Two removable clips, 240 a year in all, keep a 1.4 kg microscope pod from lifting out of its support ring on a clean-room bench machine that is wiped with alcohol. The pod's spigot stands in the ring's 128 mm bore with 0.1 mm of clearance all round; level with the ring's flat underside begins a groove in the spigot, 1 mm high, whose root lies 4.1 mm inward of the bore's wall, while outward of that wall the underside has an M3 tapped hole at 5.5 mm and ends at 16.5 mm. Each clip goes in from the side once the pod is seated, must come out again by hand when its screw is removed, must not swing clear if that screw works loose, and should hold the pod's full weight, 14 N, by itself.

A flat plate under the ring can do this, with one end in the pod's groove. I laser-cut it from 0.8 mm 304 sheet, which needs no bend and stands wiping without a coating. A 1 mm plate would have no clearance in the 1 mm groove, and sheet that runs a few hundredths of a millimetre over wouldn't go in once the pod is seated; 0.8 mm leaves 0.2 mm. Tumbling takes off the burrs that would catch in the groove or on a finger.

The inner end reaches 3 mm past the bore's wall, which puts 2.9 mm of it over the spigot's lip and leaves 1.1 mm to the groove's root. With 14 N at its very tip, the plate bends at the wall: 14 x 3 = 42 N·mm on a section 17.7 mm wide gives 42 / 1.89 mm³ = 22 MPa, which is low for 304.

The centre of the 3.4 mm hole lies at least 8.5 mm from every edge, but only 5.5 mm from the bore. Whichever way the clip turns on a loose screw, it still reaches into the bore. The rounded outer end stands 2 mm out of the ring, as a tab to pull the clip out by.

The part in CadQuery (millimetres):

```python
"""Pod clip. The origin is the hole's centre, in the face against the ring's underside; +X points outward, +Z up, and the bore's wall lies at x = -5.5."""

import cadquery as cq

CLEARANCE = {1.6: 1.8, 2: 2.4, 2.5: 2.9, 3: 3.4, 4: 4.5, 5: 5.5, 6: 6.6}
CLIP_T = 0.8  # leaves 0.2 in the pod's groove


def make_pod_clip():
    return (
        cq.Workplane("XY", origin=(-8.5, 0, -CLIP_T))
        .box(8.5 + 13, 2 * 9, CLIP_T, centered=(False, True, False))
        .edges("|Z and <X").fillet(4)
        .edges("|Z and >X").fillet(8.5)  # its round thumb tab stands out of the ring
        .faces(">Z").workplane(origin=(0, 0, 0))
        .hole(CLEARANCE[3])
    )


result = make_pod_clip()
```
